A washing robot has a bumper on its nose. Behind the nose a flat bar collects the knock; this part carries it into the frame. Distances run forward and up from the middle of the top face of the frame's front cross tube, which is 30 × 30 mm steel with a 3 mm wall and corners rounded at 4 mm.

- Support the bar's back face, upright and 75 forward. The bar is 40 high, centred 73.5 up.
- Clear a bolt head at the bar's centre, 13 in diameter and 8 proud of its back.
- Pass behind a sloping wall whose inner face runs from 42 forward at tube height to 73 forward at 45 up.
- Take 3.1 kN straight back at the bar's centre without a lasting bend.
- Damp surroundings; 80 a year.

The push arrives 73.5 mm above the tube, so bending at the foot decides the size. I use an upright 8 mm S235 plate in line with the push and weld it to the tube. Just above the tube the plate is 58 wide, so its section modulus is 8 × 58² / 6 = 4,485 mm³, and 3,100 × 73.5 / 4,485 gives 51 MPa, under a quarter of the 235 MPa yield. The weld is weaker. The tube's rounded corners leave it 22 mm of flat on top, where two fillets with a 3 mm throat have a section modulus of 2 × 3 × 22² / 6 = 484 mm³: alone, they would see 471 MPa at 3.1 kN, twice the yield, and hold only half the load. So the plate also reaches 20 mm behind the tube and 26 mm down its back face, with the same fillets there; together they see about 130 MPa. The sloping upper edge runs on to this back and ends there 25 mm above the tube. That leaves 40 mm of plate over the tube's back edge, at about 105 MPa; 15 mm there would yield. The weld and the 3 mm wall remain the weaker places and need a load test.

Laser cutting gives the whole outline in one step, with no bends. The lower edge rises forward, clear of the sloping wall. At the front a fork 16 high and 11 deep goes round the bolt head, with 1.5 mm above and below and 3 mm behind. Its two prongs, each 10 high, bear on the bar above and below the bolt, so the push stays centred. The fork's inner corners have a 3 mm radius, and so has the corner over the tube's back edge, where it clears the tube's own 4 mm. Against the damp, the horn is painted with the frame after welding.

The model, in build123d:

```python
"""Bumper horn. Welded on the top and back of the front cross tube, it takes a knock from the flat bar into the frame; its fork clears the bolt head.
Y runs to the rear from the robot's middle, and Z up from the ground: the middle of the tube's top face lies at Y = -285, Z = 117.5."""

from build123d import *

NOSE_END = 370
FLOOR = 85
COVER_T = 2
PANEL_T = 2.5
TUBE = 30
FLOOR_TOP = FLOOR + PANEL_T
LOWER_CROSS = 285
BUMPER_Z = 191
BACKING_T = 8
HORN_T = 8
HOOK = (20, 26)  # how far it reaches behind the tube, and down the tube's back face for a longer weld


def outline(plane, *corners):
    """A closed sketch. A corner's third number is its chamfer or, if negative, its radius."""
    with BuildSketch(plane) as sketch:
        Polygon(*[c[:2] for c in corners], align=None)
        for u, v, size in (c for c in corners if len(c) > 2):
            corner = sketch.vertices().sort_by_distance((u, v))[0]
            chamfer(corner, size) if size > 0 else fillet(corner, -size)
    return sketch.sketch


nose, foot, back = COVER_T + BACKING_T - NOSE_END, FLOOR_TOP + TUBE, TUBE / 2 - LOWER_CROSS  # back: the tube's back face
fork = [(nose, BUMPER_Z - 8), (nose + 11, BUMPER_Z - 8, -3), (nose + 11, BUMPER_Z + 8, -3), (nose, BUMPER_Z + 8)]
with BuildPart() as horn:
    extrude(outline(Plane.YZ, (back, foot, -3), (-TUBE / 2 - LOWER_CROSS - 8, foot), (nose, BUMPER_Z - 18), *fork, (nose, BUMPER_Z + 18), (nose + 22, BUMPER_Z + 18),
                    (back + HOOK[0], foot + 25), (back + HOOK[0], foot - HOOK[1]), (back, foot - HOOK[1])), HORN_T / 2, both=True)

result = horn.part
```
